One side of a robot's upper arm carries a belt drive to the elbow. It needs a cover that keeps out fingers and coarse dust (IP40) and can be taken off to change the belt. Yearly need: 250.

Datum: the elbow axis on the arm's joint face; x to the rear, z up the arm.
- The joint face is round about the datum (radius 57.4) and about (12, −170) (radius 38). Hollow curves join the two: radius 334 about (−360, −185) in front, 1204 about (1254, −160) behind.
- M3 threads: (12, −201), (−31, −98), (45, −98), (−42, −46), (48, −46), (±29.8, 42.6).
- Pulleys turn at the datum and at (14, −152), and reach 13 above the face. With their belt they are 50 and 41 across. Round the datum, screw heads 4 high reach out to a radius of 46.
- A 1 mm rubber gasket between is squeezed to 0.8.
- Load: knocks by hand.

The cover follows a curved outline and needs seven screw bosses inside, which one moulding in ABS gives in a single piece. At 250 a year the mould is lightly used, and I haven't costed it. The wall is 2.5 mm, but 2.3 mm in the dome and only 1.6 mm down the middle of the lower slope, where a screw boss stiffens it. Its flat top lies 17 mm above the arm, so 1.5 mm remains over the pulleys.

The sides have 2.5° of draft and a 9 mm outer edge. The lower end slopes down to the joint, since nothing tall lies beyond the motor pulley. Each boss runs into the wall, with a rounded root. Screws tighten on steel sleeves 3 mm long. The plastic around them is 2.2 mm thick, so the gasket is squeezed to 0.8 mm however hard the screws are turned. A low dome over the elbow has no mechanical task.

The model, in CadQuery:

```python
"""Belt cover. The origin lies on the shoulder axis, in the arm's middle plane; the brief's datum is at (0, 70, 370), and y points out of the joint face."""

import math
import cadquery as cq

UPPER_ARM = 370


def polar(radius, angle, centre=(0, 0)):
    return centre[0] + radius * math.cos(math.radians(angle)), centre[1] + radius * math.sin(math.radians(angle))


J3_BELT = (5, 88, 30, 24)  # pitch, teeth, and the teeth of the driven and the driving pulley


def pitch_radius(pitch, teeth):
    return pitch * teeth / (2 * math.pi)


def centres(pitch, teeth, driven, driver):
    """The distance between the pulleys at which the belt is taut."""
    big, small = pitch_radius(pitch, driven), pitch_radius(pitch, driver)
    free = pitch * teeth - math.pi * (big + small)
    return (free + math.sqrt(free ** 2 - 8 * (big - small) ** 2)) / 4


GASKET_T = 1
SQUEEZED = 0.8 * GASKET_T
CAP_R = 51
CAP_RIM = 4
CAP_TOP = 11.5
ARM_DRAFT = 2.5
ELBOW_AT = (0, UPPER_ARM)
COVER_SLEEVE = (4.5, 3.2, 3)  # each screw of an ABS cover tightens on a steel sleeve
COVER_Y, COVER_TOP, COVER_WALL = 70, 87, 2.5  # levels of the arm's joint face and of the cover's flat top, and the wall
COVER_RIM, COVER_CREASE = COVER_Y + SQUEEZED, 2  # crease: the inside radius where the slope meets wall and top
COVER_BOSS_R, COVER_BOSS_WAYS = 4.6, (-90, 190, 0, 190, 0, 55, 125)  # each screw's boss runs into the wall this way
COVER_OUTLINE = [(11.8, 200, 38), (1254, 210, -1203.6), (0, UPPER_ARM, 57.4), (-360.5, 185, -333.6)]
COVER_SCREWS = [(12, 169), (-31, 272), (45, 272), (-42, 324), (48, 324), polar(52, 55, ELBOW_AT), polar(52, 125, ELBOW_AT)]
J3_MOTOR_X = 14
J3_MOTOR_AT = (J3_MOTOR_X, UPPER_ARM - math.sqrt(centres(*J3_BELT) ** 2 - J3_MOTOR_X ** 2))


def tangents(circles, inset=0.0):
    """An outline runs anticlockwise round circles (u, v, radius; negative for a hollow curve): each arc's start, middle and end."""
    circles = [(u, v, r - inset) for u, v, r in circles]
    normals = [math.degrees(math.atan2(b[1] - a[1], b[0] - a[0]) - math.acos((a[2] - b[2]) / math.dist(a[:2], b[:2]))) for a, b in zip(circles, circles[1:] + circles[:1])]
    arcs = []
    for (u, v, r), start, end in zip(circles, normals[-1:] + normals, normals):
        sweep = (end - start) % 360 - 360 * (r < 0)
        arcs.append([polar(r, start + sweep * part, (u, v)) for part in (0, 0.5, 1)])
    return arcs


def outline(level, circles, inset=0.0):
    """The closed wire of an outline, at a level of y."""
    arcs = tangents(circles, inset)
    line = cq.Workplane("XZ", origin=(0, level, 0)).moveTo(*arcs[0][0])
    for (_, middle, end), following in zip(arcs, arcs[1:] + arcs[:1]):
        line = line.threePointArc(middle, end).lineTo(*following[0])
    return line.wire()


def prism(start, end, circles, inset=0.0, draft=0.0):
    """Extrudes an outline along +y from one level to another."""
    return outline(start, circles, inset).extrude(start - end, taper=draft)


def creases(body, rim, *parts):
    """The edges along which the parts of a body meet, if they rise from its rim or lie above it."""
    known = cq.Compound.makeCompound([edge for part in parts for edge in part.Edges()])

    def is_crease(edge):
        middle = edge.positionAt(0.5)
        return middle.y - rim > 0.01 and cq.Vertex.makeVertex(*middle.toTuple()).distance(known) > 0.001

    return body.edges().filter(is_crease)


def screw_well(floor, deep):
    """A drafted well for the head of a moulded cover's M3 screw, and the hole that grips its sleeve."""
    return (
        cq.Workplane("XY")
        .polyline([(0, -floor), (COVER_SLEEVE[0] / 2 - 0.04, -floor), (COVER_SLEEVE[0] / 2, 0), (3, 0), (3 + deep * math.tan(math.radians(1)), deep), (0, deep)])
        .close()
        .revolve(360, (0, 0, 0), (0, 1, 0))
        .rotate((0, 0, 0), (0, 1, 0), -17)
    )


def rooted_boss(room, rim, top, circles, root):
    """Leaves a screw boss standing in a cover's room, and rounds its root."""
    boss = prism(rim, top, circles, draft=-1)
    around = room.cut(boss)
    return creases(around, rim, room.val(), boss.val()).fillet(root)


def belt_cover_pan(inset, crease=0.0):
    """Its lower end slopes down to the rim."""
    pan = prism(COVER_RIM, COVER_TOP - inset, COVER_OUTLINE, inset, ARM_DRAFT).faces(">Y").edges().fillet(9 - inset)
    slope = cq.Solid.makeLoft([
        outline(COVER_RIM, [(12, 203, 44), (*ELBOW_AT, 64)], 1.4 * inset).val(),
        outline(COVER_TOP + 3, [(*J3_MOTOR_AT, 21), (*ELBOW_AT, 59)], 1.4 * inset).val(),
    ])
    sloped = pan.intersect(slope)
    if crease:
        sloped = creases(sloped, COVER_RIM, pan.val(), slope).fillet(crease)
    return sloped


def belt_cover_dome(wall):
    """The outside of a round cap, from its rim to its crown, scaled to the cover."""
    shoulder = (CAP_R - 2.5 - wall, CAP_RIM + 0.5 - wall)
    crown = CAP_TOP - wall
    rise = crown - shoulder[1]
    radius = (shoulder[0] ** 2 + rise ** 2) / (2 * rise)
    half = math.degrees(math.asin(shoulder[0] / radius)) / 2
    dome = (
        cq.Workplane("XY")
        .moveTo(0, -wall)
        .lineTo(CAP_R - wall, -wall)
        .lineTo(CAP_R - wall, CAP_RIM - 2.5 - wall / 2)
        .tangentArcPoint(shoulder, relative=False)
        .threePointArc(polar(radius, 90 - half, (0, crown - radius)), (0, crown))
        .close()
        .revolve(360, (0, 0, 0), (0, 1, 0))
    )
    return cq.Workplane(obj=dome.val().scale(0.92)).translate((ELBOW_AT[0], COVER_TOP - 2, ELBOW_AT[1]))


def belt_cover_room():
    room = belt_cover_pan(COVER_WALL, COVER_CREASE)
    for at, way in zip(COVER_SCREWS, COVER_BOSS_WAYS):
        room = rooted_boss(room, COVER_RIM, COVER_TOP + 5, [(*at, COVER_BOSS_R), (*polar(10, way, at), COVER_BOSS_R)], COVER_WALL / 2)
    return room.union(belt_cover_dome(COVER_WALL))


cover = belt_cover_pan(0).union(belt_cover_dome(0)).cut(belt_cover_room())
well = screw_well(COVER_SLEEVE[2] - SQUEEZED, 24)
for x, z in COVER_SCREWS:
    cover = cover.cut(well.translate((x, COVER_Y + COVER_SLEEVE[2], z)))

result = cover
```
